Enamelled wire at up to 80 V must not touch the sharp iron edges of a stepper motor's winding slots. Each slot lies between two poles whose centrelines meet at 45° on the axis. The pole sides are 4.5 mm from those centrelines, and the flat backs of the pole shoes are 28 mm from the axis. Plugs at the slot's ends stand 36 mm out, and inner corners have 1.5 mm radius. A mouth 2.7 mm wide, midway between the poles, must stay open for winding. The iron is 92 mm long, with a 2.5 mm thick insulator plate at each end whose window follows the slot. The part slides in from one end, is held by coils and varnish, and sees up to 130 °C. 160,000 a year.

Every tenth of a millimetre here is taken from the copper, so I use 0.25 mm polyester film instead of a moulded wall. It is cut flat on a steel-rule die and folded four times over a hot form, giving five faces: shoe, pole, back, pole, shoe.

Its outside stands 0.02 mm off the poles and shoes, so it slides in, and varnish fills the play. The back is flat and passes just in front of the plugs. On each shoe the film ends 10 mm from the pole's centreline, just short of the mouth, so the nozzle doesn't catch it.

The length is 95 mm. Each end stands 1.5 mm past the iron but stays inside the 2.5 mm plate's window, so at the stack's ends no bare edge of iron faces the wire.

The part in CadQuery (millimetres):

```python
"""Slot liner. Film, folded four times to lie on both poles and shoes of the slot after the first pole"""

import math
import cadquery as cq

STACK_L = 92  # gauged under pressure, and brought within half a sheet by the count
POLES = 8
POLE_W = 9
SHOE_BACK = 28  # from the axis to the back of a pole shoe
SLOT_CORNER_R = 1.5
FILM_T = 0.25  # polyester
LINER_PLAY = 0.02  # filled by the varnish
LINER_PROUD = 1.5  # each end stands past the iron, inside the insulator's window
LINER_L = STACK_L + 2 * LINER_PROUD
LINER_BACK = 36  # from the axis to the liner's flat back
LINER_EDGE, LINER_MOUTH = 10, 2  # from a pole's middle to the film's edge on its shoe, and the width cut away beyond to clear the slot's mouth
BOBBIN_INSET = LINER_PLAY + FILM_T  # the wire lies on the film
HALF_POLE = 180 / POLES


def window(inset=0.0):
    """The slot after the first pole as the liner shapes it, with a flat back, drawn in from poles and shoes by inset."""
    half = math.radians(HALF_POLE)
    shoe = SHOE_BACK + inset
    side = POLE_W / 2 + inset
    back = (LINER_BACK - inset - side * math.sin(half)) / math.cos(half)
    apex = shoe / math.cos(half)

    def across(x, y):
        """The same point on the next pole's side of the slot."""
        c, s = math.cos(2 * half), math.sin(2 * half)
        return (x * c + y * s, x * s - y * c)

    return (
        cq.Workplane("XY")
        .polyline([
            (shoe, side),
            (back, side),
            across(back, side),
            across(shoe, side),
            (shoe, shoe * math.tan(half)),
        ])
        .close()
        .extrude(LINER_L)
        .edges("|Z")
        .filter(lambda e: abs(math.hypot(e.Center().x, e.Center().y) - apex) > 0.01)
        .fillet(SLOT_CORNER_R - inset)
    )


mouth = cq.Workplane("XY").box(2, LINER_MOUTH, LINER_L, centered=(True, False, False))

liner = (
    window(LINER_PLAY)
    .cut(window(BOBBIN_INSET))
    .cut(mouth.translate((SHOE_BACK, LINER_EDGE, 0)))
    .cut(
        mouth.translate((SHOE_BACK, -LINER_EDGE - LINER_MOUTH, 0))
        .rotate((0, 0, 0), (0, 0, 1), 2 * HALF_POLE)
    )
)

result = liner
```
